- Stops cartons at the end of a roller conveyor, so that a robot finds them in the same place every time.
- The bar spans two side frames of 3 mm sheet, 586 mm apart. Each has two 6.6 mm holes, 650 and 668 mm above the floor and 34 mm beyond the last roller's axis.
- The last roller is 50 mm across, its axis 635 mm above the floor. The gap between it and the stop may be 5 mm at most, so that no finger is drawn in.
- Cartons weigh up to 20 kg and arrive at 0.39 m/s, anywhere across the width.
- A gripper comes down from above, so the stop should stay low.
- 300 a year.

A plain flat bar between the frames is enough, so it is 6061 stock of 12 x 50 mm, sawn to 586 mm. Each end gets two M6 threads, 15 mm deep, and no brackets are needed.

The bar stands from 640 to 690 mm above the floor. That is 30 mm above the rollers' tops: enough to catch a carton's lower edge, and well out of the gripper's way. Its face is 28 mm from the roller's axis, and its lower edge passes the roller at 3.4 mm, inside the 5 mm allowed.

A 20 kg carton at 0.39 m/s brings 1.5 J. If the bar alone took that in the middle, it would bend by about 5 mm, with 600 N and 74 MPa. This is elastic for 6061-T6, and real cartons are softer.

The threads lie 15 mm below and 3 mm above the bar's middle, to match the frames.

The part in CadQuery (millimetres):

```python
"""Stop bar. x runs along it, and z = 0 is its middle, 665 above the floor."""

import cadquery as cq

PITCH = {2: 0.4, 2.5: 0.45, 3: 0.5, 4: 0.7, 5: 0.8, 6: 1, 8: 1.25, 10: 1.5, 12: 1.75}  # ISO 261, coarse
BED_W = 586
STOP_BAR = (12, 50)
STOP_Z = 665
STOP_SCREW_Z = (650, 668)


def tapped(body, s, points, d, depth):
    """Blind threads in the end on side s, drilled three pitches deeper."""
    core, floor = round(d - PITCH[d], 2), depth + 3 * PITCH[d]
    end = cq.Workplane("YZ", origin=(s * BED_W / 2, 0, 0))
    return (
        body.copyWorkplane(end)
        .pushPoints(points)
        .circle(d / 2)
        .cutBlind(-s * depth)
        .copyWorkplane(end)
        .pushPoints(points)
        .circle(core / 2)
        .cutBlind(-s * floor)
    )


bar = cq.Workplane("XY").box(BED_W, *STOP_BAR)
for s in (-1, 1):
    bar = tapped(bar, s, [(0, z - STOP_Z) for z in STOP_SCREW_Z], 6, 15)

result = bar
```
